A motor's rotor, about 9 kg and turning at up to 2,000 rpm, is balanced by drilling metal away. Magnets and core sheets must not be drilled, so each end of the core needs a ring for it.

- Shaft: steel, 55.06 mm across at the ring. At the front, the ring fills the 6 mm between a 62 mm shaft collar and the core; the rear one is the same.
- The core's magnets begin 47.8 mm from the axis. The ring must stay below them.
- Each ring must offer 250 g mm of correction.
- It must stay tight at 80 K above room temperature, with nothing but its own grip on the shaft.
- Two a motor, 3,000 a year.

Aluminium would be easier to drill, but heated by 80 K it grows 0.05 mm more than the shaft across 55 mm, and nearly all of the grip is gone. A steel ring grows with the shaft. C45 bored to 55 mm is 0.06 mm tight; even with all of that stretch in the ring, its hoop stress stays below 0.06 / 55 × 206,000 = 225 MPa.

The outside is 94 mm, so the rim lies 0.8 mm below the magnets and leaves most of the end face for drilling. Five flat-bottomed holes, 8 mm wide and 4 mm deep, side by side at a radius of 40 mm, take out 7.9 g. Allowing for their spread, that corrects about 300 g mm. They must be cut with an end mill or a flat-bottomed drill: the point of an ordinary drill reaches 2.4 mm deeper, through the 6 mm ring and into the core sheets.

The ring is turned and bored from tube in one chucking, which keeps bore and rim concentric. Its edges are broken by 0.8 mm, which also helps it start onto the shaft.

CAD program (FreeCAD, mm):

```python
"""Balance ring."""

import FreeCAD as App
import Part
from FreeCAD import Vector

ROTOR_BORE = 55
RING_D, RING_T, RING_EDGE = 94, 6, 0.8  # steel, like the shaft, so they stay tight when hot; they end below the magnets


def ring_section(bore, outside, low, high, edge):
    """The half section of a plain ring with its four edges broken."""
    inner, outer = bore / 2, outside / 2
    points = [
        Vector(inner + edge, 0, low),
        Vector(outer - edge, 0, low),
        Vector(outer, 0, low + edge),
        Vector(outer, 0, high - edge),
        Vector(outer - edge, 0, high),
        Vector(inner + edge, 0, high),
        Vector(inner, 0, high - edge),
        Vector(inner, 0, low + edge),
    ]
    return Part.Face(Part.makePolygon(points + points[:1]))


section = ring_section(ROTOR_BORE, RING_D, 0, RING_T, RING_EDGE)
ring = section.revolve(Vector(0, 0, 0), Vector(0, 0, 1), 360)

result = ring
Part.show(result)
```
